- Joins a forward-reaching sensor boom to a mast post; one on each side.
- x runs back, z up from the floor.
- Post: outer face flat, x 1,488–1,598, top at z 2,165. It has holes for M10 bolts at x 1,512 and 1,572, z 1,888 and 2,131, and a slot for the lamp's cable and screw ends, x 1,532–1,552, z 1,962–2,078.
- Boom roof: its underside over the cheek is at z 2,180 for x 1,378 and z 2,185 for x 1,601.
- Two cross plates of the boom meet the cheek's inner face at x 1,394 and x 1,600.
- A warning lamp sits outside: M4 screws at x 1,542, z 1,970 and 2,070, with its cable midway between them.
- Load: 500 N down at the boom's tip, x 412, shared by two cheeks.
- 400 a year.

The boom tries to tip forward: 500 N × 1,130 mm is 565 N m, or 283 N m for each side. A flat plate against the post turns this into shear on four bolts set 243 mm apart in height. Each takes about 283,000 / (4 × 125) = 566 N, which is light for M10.

S235 of 5 mm is enough. At the upper bolts the plate is 206 mm deep and sees 8 MPa. It also gives the lamp's M4 screws about seven threads.

The top edge is cut to the roof's slope for welding. The front edge slants from x 1,378 at the roof to x 1,486 at the foot, so the plate reaches the front cross plate without metal lower down that carries nothing. A 14 mm hole passes the lamp's cable.

The part in build123d (millimetres):

```python
"""Head cheek."""

import math
from build123d import *

ADD = Mode.ADD
CUT = Mode.SUBTRACT
CLEAR = {3: 3.4, 4: 4.5, 5: 5.5, 6: 6.6, 8: 9, 10: 11, 12: 13.5, 16: 17.5}


def sin(degrees):
    return math.sin(math.radians(degrees))


def cos(degrees):
    return math.cos(math.radians(degrees))


def tan(degrees):
    return math.tan(math.radians(degrees))


def grid(us, vs):
    return [(u, v) for u in us for v in vs]


def pair(size, middle=0):
    return (middle - size, middle + size)


TAIL = 1488
POST_Y = 305
MAST_X = 1542
MAST_LAMP_Z = 2020
MAST_LAMP_SCREWS = grid((0,), pair(50))
HEAD_BOLTS = grid(pair(30, MAST_X), (1888, 2131))
CHEEK_T = 5
CHEEK_FRONT = 1378
CHEEK_LOW = 1863
HEAD_REAR = 1601
BOOM_T = 3
RIDGE_Z = 2277
RIDGE_FALL = 1.4
ROOF_SLOPE = 16


def plane(axis, where):
    """The sketch plane square to an axis: (y, z) on x, (x, z) on y, (x, y) on z."""
    return {"x": Plane.YZ.offset(where), "y": Plane.XZ.offset(-where), "z": Plane.XY.offset(where)}[axis]


def path(points, closed=False):
    """Lines through the points; a third number rounds that corner."""
    spots, edges, corners = [Vector(p[0], p[1]) for p in points], [], []
    for k, p in enumerate(points):
        here = spots[k]
        if len(p) < 3 or not p[2]:
            corners.append((here, None, here))
            continue
        a, b = (spots[k - 1] - here).normalized(), (spots[(k + 1) % len(spots)] - here).normalized()
        half = a.get_angle(b) / 2
        corners.append((here + a * (p[2] / tan(half)), here + (a + b).normalized() * (p[2] / sin(half) - p[2]), here + b * (p[2] / tan(half))))
    for k, (start, middle, end) in enumerate(corners):
        if middle is not None:
            edges.append(Edge.make_three_point_arc(start, middle, end))
        if (closed or k + 1 < len(corners)) and (corners[(k + 1) % len(corners)][0] - end).length > 1e-6:
            edges.append(Edge.make_line(end, corners[(k + 1) % len(corners)][0]))
    return Wire(edges)


def outline(points):
    return Face(path(points, closed=True))


def pad(axis, span, shape, mode=ADD):
    """Extrudes an outline between two places on an axis, or along a plane's normal."""
    base = axis.offset(span[0]) if isinstance(axis, Plane) else plane(axis, span[0])
    way = base.z_dir * (-1 if axis == "y" else 1) * math.copysign(1, span[1] - span[0])
    extrude(base * (shape if isinstance(shape, Face) else outline(shape)), abs(span[1] - span[0]), dir=way, mode=mode)


def rounds(axis, span, d, spots=((0, 0),), mode=ADD):
    """Round bosses on the spots, between two places on an axis."""
    base = axis.offset(sum(span) / 2) if isinstance(axis, Plane) else plane(axis, sum(span) / 2)
    with Locations(*[base.location * Pos(u, v) for u, v in spots]):
        Cylinder(d / 2, abs(span[1] - span[0]), mode=mode)


def holes(axis, span, d, spots=((0, 0),)):
    rounds(axis, span, d, spots, CUT)


def roof_z(x, y, under=True):
    return RIDGE_Z - (HEAD_REAR - x) * tan(RIDGE_FALL) - (abs(y) * tan(ROOF_SLOPE) + under * BOOM_T / cos(ROOF_SLOPE)) / cos(RIDGE_FALL)


with BuildPart() as part:
    span, y = pair(CHEEK_T / 2), POST_Y + CHEEK_T
    pad("y", span, [(CHEEK_FRONT, roof_z(CHEEK_FRONT, y)), (TAIL - 2, CHEEK_LOW, 6), (HEAD_REAR, CHEEK_LOW, 4), (HEAD_REAR, roof_z(HEAD_REAR, y))])
    holes("y", span, CLEAR[10], HEAD_BOLTS)
    holes("y", span, 14, [(MAST_X, MAST_LAMP_Z)])
    holes("y", span, 4, [(MAST_X + u, MAST_LAMP_Z + v) for u, v in MAST_LAMP_SCREWS])

result = part.part
```
